The upper body of a robot turns on a servo, but its weight and the blows it takes should go into a separate bearing. The hub that links the three is yours. Five a year.

Heights are from the servo horn's face, upward. The horn is 22 mm across, with four M2 threads on a 16 mm circle round a centre screw, and its face stands 3 mm above the servo's case. Its screws, with 4 mm heads, can only be driven from above. A plate with a 26 mm hole lies from 5 to 7 mm. The ball bearing, 25 mm bore and 7 mm wide, sits from 19 to 26 mm; its inner ring is 28.8 mm outside, and its fixed housing also ends at 26 mm. The body's floor begins at 29.5 mm and has four 3.2 mm holes on a 31 mm circle, midway between the horn's threads when the body faces ahead.

The servo gives up to 2.5 N m. The body weighs 1 kg, and a 50 N blow may land 50 mm above the bearing.

All its working faces are round and share one axis, so it is turned from 6061-T6. Horn pilot, stem, bearing seat and shoulder are cut in one chucking and run true together.

A skirt, 22.1 mm inside and 1.5 mm deep, centres the hub on the horn. The 2 mm floor takes the four M2 screws, each with 2.5 / (4 × 0.008) = 78 N at full torque. Above it the hub is bored to 21 mm, which lets the 4 mm heads and a driver through.

The stem is 24.8 mm outside, clear of the plate's hole. The bearing slides along it and presses on only at the 25.01 mm seat. A 28 mm step, 0.5 mm high, stops the inner ring and keeps the flange off the housing.

The flange, 38 mm across and 3 mm thick, has M3 threads for the floor's screws.

The model, in build123d:

```python
"""Waist hub."""

import math
from typing import NamedTuple
from build123d import *

SHEET = 2  # thickness of the plate round the stem
M2_CLEAR = 2.2
M3 = 3
LEAD_IN = 0.3
HORN_D = 22
HORN_CIRCLE = 16
HORN_HIGH = 5
HORN_EYE = 7  # hole in the hub's floor over the horn's centre screw
TAIL_HOLE = 36


class Case(NamedTuple):
    """A servo's catalogue sizes, about its output axis z, with its tail toward -y."""
    head: float  # its two ends, from the axis
    tail: float
    body: float  # half width of the body
    half: float  # half width over the flanges
    face: float  # the mounting faces, from the middle plane
    panel: float  # half width of the raised middle of both faces
    crown: float  # top of that panel, from the middle plane
    row: float  # two rows of M2 holes
    holes: tuple
    tail_row: float  # two more in the tail
    high: float = HORN_HIGH  # the horn's face, from the mounting face

    @property
    def horn(self):
        return self.face + self.high

    @property
    def slot(self):
        return self.panel + 0.5

    @property
    def tail_holes(self):
        return [(-self.tail_row, -TAIL_HOLE), (self.tail_row, -TAIL_HOLE)]

    def rows(self, *along):
        return [(x, -self.holes[k]) for k in along for x in (-self.row, self.row)]


LEG = Case(head=12, tail=39, body=13, half=18, face=18, panel=11, crown=20, row=15, holes=(10, 18, 26, 34), tail_row=8.5)  # 51 x 36 x 36
DECK = 36
WAIST_SPACER = 10
WAIST_SERVO_Z = DECK - SHEET - WAIST_SPACER - LEG.face
POST_L = 10
WAIST_BORE = 25
WAIST_W = 7
SEAT_Z = DECK + POST_L
SEAT_FLOOR = 2
HUB_Z = WAIST_SERVO_Z + LEG.horn
HUB_SHOULDER = SEAT_Z + SEAT_FLOOR + WAIST_W - HUB_Z
HUB_STEP, HUB_FLANGE, HUB_FLANGE_D, HUB_STEP_D = 0.5, 3, 38, 28
HUB_H = HUB_SHOULDER + HUB_STEP + HUB_FLANGE
HUB_STEM, HUB_BORE, HUB_FLOOR, HUB_CIRCLE, HUB_PRESS = 24.8, 21, 2, 31, 0.01
HUB_PILOT_D, HUB_PILOT = HORN_D + 0.1, 1.5  # a skirt centres the hub on the horn


def sin(degrees):
    return math.sin(math.radians(degrees))


def cos(degrees):
    return math.cos(math.radians(degrees))


def ring(d, count=4, turn=0, centre=(0, 0)):
    return [(centre[0] + d / 2 * cos(turn + 360 * k / count), centre[1] + d / 2 * sin(turn + 360 * k / count)) for k in range(count)]


HORN_HOLES = ring(HORN_CIRCLE)
HUB_HOLES = ring(HUB_CIRCLE, turn=45)
UP = (Align.CENTER, Align.CENTER, Align.MIN)
DOWN = (Align.CENTER, Align.CENTER, Align.MAX)


def hub_profile():
    """Radius and height of the waist hub's outside, from its skirt up; the horn's face is at 0."""
    stem, seat, step, flange = HUB_STEM / 2, (WAIST_BORE + HUB_PRESS) / 2, HUB_STEP_D / 2, HUB_FLANGE_D / 2
    land, under = HUB_SHOULDER - WAIST_W, HUB_SHOULDER + HUB_STEP
    return [(stem - LEAD_IN, -HUB_PILOT), (stem, LEAD_IN - HUB_PILOT), (stem, land - 0.5), (seat, land), (seat, HUB_SHOULDER), (step, HUB_SHOULDER),
            (step, under), (flange, under), (flange, HUB_H - LEAD_IN), (flange - LEAD_IN, HUB_H)]


pilot = HUB_PILOT_D / 2
with BuildPart() as hub:
    with BuildSketch(Plane.XZ):  # bearing seat k5, flange and bore
        Polygon(*hub_profile(), (HUB_BORE / 2, HUB_H), (HUB_BORE / 2, HUB_FLOOR), (HORN_EYE / 2, HUB_FLOOR), (HORN_EYE / 2, 0),
                (pilot, 0), (pilot, LEAD_IN - HUB_PILOT), (pilot + LEAD_IN, -HUB_PILOT), align=None)
    revolve()
    with Locations(*HORN_HOLES):
        Cylinder(M2_CLEAR / 2, HUB_FLOOR, align=UP, mode=Mode.SUBTRACT)
    with Locations(*[(x, y, HUB_H) for x, y in HUB_HOLES]):
        Cylinder(M3 / 2, HUB_FLANGE + HUB_STEP, align=DOWN, mode=Mode.SUBTRACT)

result = hub.part
```
